- Carries a serving robot's two posts and its electronics, and holds the outer shell at its seams. 150 a year.
- Datum: centre, underside; front is −y; mm.
- M6 screws: spacers, 14 in diameter, below (±165,±108), above (±112,±176); posts, 28×60, (±214,±15).
- M4 screws: driver (±70.5,−103/−173); computer (±45,±61); converter (129,29/95); lidar (±18,−146); sensors (±93.7,−191.5), (±70.5,−197.7), (±149.7,152.5), (±126.5,158.7).
- Circuit boards, M3, 12 above datum: (±70,95/175), (29,136), (−173/−83,85/145).
- Loudspeaker: 61 opening at (120,−130), M3 at ±26.5.
- Grommets: 30 at (±85,0), (202,−65), (−202,65); 38 at (±100,−72); 16 at (±215.5,0); 4.5 at (±214,−24.6).
- Shell: inside radius 245.5; M4 screws 57 up, 86.5° either side of front and rear.
- Keep free, but for corners of up to 10 mm radius: beyond y=−190 for x±62 (camera holder, x±52), beyond y=190 for x±90 (rear panel, x±86 from y=219.5).
- Each post: 280 N down, 15 N m fore and aft.

Nearly everything here is a hole in one plane, so I laser cut the plate from mild steel and zinc plate it. A radius of 233 mm reaches 5 mm past the posts and stays 12.5 mm inside the shell.

Each post stands between two lower spacers, 216 mm apart. With 280 N and 15 N m, the more loaded one takes 209 N, which bends the plate with 19.5 N m at the post's screw, 93 mm away. Even if only the 54 mm of plate left outside the spacers and beside that screw's hole carried it, that is about 135 MPa at 4 mm thick, and 155 beside the 30 mm grommet. That thickness also gives an M4 screw more than five turns, so the units need no nuts underneath. The boards stand on pressed-in standoffs.

The shell's four screws are 57 mm higher. Separate brackets would be four more pieces to line up, so I bend four 22 mm tabs up from the edge. They stop 4 mm short of the shell, and a pressed-in standoff in each makes up the distance. Two notches with 10 mm corners leave the front and rear free.

CAD program (build123d, mm):

```python
"""Middle plate. Carries the posts and the electronics, and holds the outer shell, here called the band, at its seams."""

import math
from build123d import *

SIDES = (1, -1)  # right, left
HALVES = (0, 180)
CLEAR = {3: 3.4, 4: 4.5, 5: 5.5, 6: 6.6}  # clearance holes, ISO 273
STANDOFF_D = {3: 4.2, 4: 7.1}  # self-clinching standoffs, and their holes


def grid(x, y, centre=(0, 0)):
    """The four corners at +-x, +-y about a centre."""
    return [(centre[0] + i * x, centre[1] + j * y) for i in SIDES for j in SIDES]


def bearing(radius, angle):
    return radius * math.sin(math.radians(angle)), -radius * math.cos(math.radians(angle))


MIDDLE_Z = 180
MIDDLE_T = 4
PLATE_R = 233
LOWER_SPACERS, UPPER_SPACERS = grid(165, 108), grid(112, 176)
FRONT_NOTCH, REAR_NOTCH = (124, 190), (180, 190)  # width, and distance from the centre
GROMMET_HOLE, GROMMETS = 30, [(85, 0), (-85, 0), (202, -65), (-202, 65)]
MOTOR_HOLE, MOTOR_WAYS = 38, [(s * 100, -72) for s in SIDES]  # the motors' plugs pass their grommets
SHELL_T = 1.2
SKIRT_R = 244
LAP_GAP = 0.3
BAND_R = SKIRT_R + SHELL_T + LAP_GAP  # both are inside radii
SEAM_SCREW = 86.5
BAND_SCREW_Z = 237
TAB_W, TAB_END, TAB_STANDOFF = 22, 9, 8  # the tabs that carry the band, set back to clear the light strips inside it
FRONT_LIDAR_Y = -203
HANGER_SCREWS = [(s * 18, 57) for s in SIDES]
FALL_AT = [(79, 183), (135, 144)]
FALL_SPLAY = 15
FALL_FEET = [(12, -12), (-12, -12)]
DRIVER_AT = (0, -138)
DRIVER_HOLES = grid(70.5, 35)
COMPUTER_HOLES = grid(45, 61)
CONVERTER_AT = (129, 62)
CONVERTER_HOLES = [(0, 33), (0, -33)]
SPEAKER_AT, SPEAKER_HOLE, SPEAKER_HOLES = (120, -130), 61, grid(26.5, 26.5)
POWER_AT = (0, 135)
POWER_HOLES = [*grid(70, 40), (29, 1)]
CONTROL_AT = (-128, 115)
CONTROL_HOLES = grid(45, 30)
POST_X = 214
SLOT_Y = 15
DUCT_X, DUCT_GROMMET, TAPE_HOLE, TAPE_Y = 1.5, 16, 4.5, 24.6
DUCTS, TAPE_WAYS = [(s * (POST_X + DUCT_X), 0) for s in SIDES], [(s * POST_X, -TAPE_Y) for s in SIDES]


def holes(places, d):
    """Discs for round holes, as a sketch of their own."""
    with BuildSketch() as pattern:
        with Locations(*places):
            Circle(d / 2)
    return pattern.sketch


def shifted(places, by):
    return [(x + by[0], y + by[1]) for x, y in places]


def rounded(corners):
    """A polygon whose corners (x, y, radius) are rounded."""
    with BuildSketch() as shape:
        with BuildLine():
            Polyline(*[c[:2] for c in corners], close=True)
        make_face()
        for x, y, radius in corners:
            if radius:
                fillet(shape.vertices().sort_by_distance((x, y, 0))[0], radius)
    return shape.sketch


def folded(line, t):
    """The side view of sheet t thick that follows a centre line, bent to an inside radius of t."""
    ways = [(Vector(b) - Vector(a)).normalized() for a, b in zip(line, line[1:])]
    left, right = [], []
    for point, a, b in zip(line, ways[:1] + ways, ways + ways[-1:]):
        across = Vector(-a.Y - b.Y, a.X + b.X) * (t / 2 / (1 + a.dot(b)))
        turn = a.cross(b).Z
        near, far = (0, 0) if abs(turn) < 1e-9 else (t, 2 * t) if turn > 0 else (2 * t, t)
        left.append((point[0] + across.X, point[1] + across.Y, near))
        right.append((point[0] - across.X, point[1] - across.Y, far))
    return rounded(left + right[::-1])


def wall(radius, angle, z):
    """A place on a round wall, its z pointing outward and its y up."""
    return Plane((*bearing(radius, angle), z), x_dir=(*bearing(1, angle + 90), 0), z_dir=(*bearing(1, angle), 0)).location


def band_tabs(plate_z, t, bearings):
    """Tabs at a plate's edge, bent to the height of the band's screws."""
    leg, screw_z = BAND_R - TAB_STANDOFF + t / 2, BAND_SCREW_Z - plate_z
    with BuildPart() as tab:
        with BuildSketch(Plane.XZ):
            add(folded([(PLATE_R - 2, t / 2), (leg, t / 2), (leg, screw_z + math.copysign(TAB_END, screw_z))], t))
        extrude(amount=TAB_W / 2, both=True)
        with Locations(wall(leg, 90, screw_z)):
            Cylinder(STANDOFF_D[4] / 2, 2 * t, mode=Mode.SUBTRACT)
    return [Rot(0, 0, angle - 90) * tab.part for angle in bearings]


def plan(places):
    return [(round(place.position.X, 3), round(place.position.Y, 3)) for place in places]


HANGER_HOLES = shifted(HANGER_SCREWS, (0, FRONT_LIDAR_Y))
SEAM_TABS = [half + s * SEAM_SCREW for half in HALVES for s in SIDES]
FALL_BRACKETS = [Rot(0, 0, half) * Pos(s * x, -y, MIDDLE_Z) * Rot(0, 0, s * FALL_SPLAY) for half, (x, y) in zip(HALVES, FALL_AT) for s in SIDES]
FALL_HOLES = plan(place * Pos(*foot) for place in FALL_BRACKETS for foot in FALL_FEET)
UNIT_HOLES = shifted(DRIVER_HOLES, DRIVER_AT) + COMPUTER_HOLES + shifted(CONVERTER_HOLES, CONVERTER_AT)
BOARD_HOLES = shifted(POWER_HOLES, POWER_AT) + shifted(CONTROL_HOLES, CONTROL_AT)

tabs = band_tabs(MIDDLE_Z, MIDDLE_T, SEAM_TABS)
with BuildPart() as plate:
    with BuildSketch():
        Circle(PLATE_R)
        for side, (width, reach) in ((-1, FRONT_NOTCH), (1, REAR_NOTCH)):  # room for the camera holder and the rear panel
            with Locations((0, side * (reach + 50))):
                RectangleRounded(width, 100, 10, mode=Mode.SUBTRACT)
        add(holes(LOWER_SPACERS + UPPER_SPACERS + grid(POST_X, SLOT_Y), CLEAR[6]), mode=Mode.SUBTRACT)
        add(holes(GROMMETS, GROMMET_HOLE), mode=Mode.SUBTRACT)
        add(holes(MOTOR_WAYS, MOTOR_HOLE), mode=Mode.SUBTRACT)
        add(holes(DUCTS, DUCT_GROMMET), mode=Mode.SUBTRACT)
        add(holes(TAPE_WAYS, TAPE_HOLE), mode=Mode.SUBTRACT)
        add(holes([SPEAKER_AT], SPEAKER_HOLE), mode=Mode.SUBTRACT)
        add(holes(BOARD_HOLES, STANDOFF_D[3]), mode=Mode.SUBTRACT)
        add(holes(UNIT_HOLES + FALL_HOLES + HANGER_HOLES, 4), mode=Mode.SUBTRACT)
        add(holes(shifted(SPEAKER_HOLES, SPEAKER_AT), 3), mode=Mode.SUBTRACT)
    extrude(amount=MIDDLE_T)
    add(tabs)

result = plate.part
```
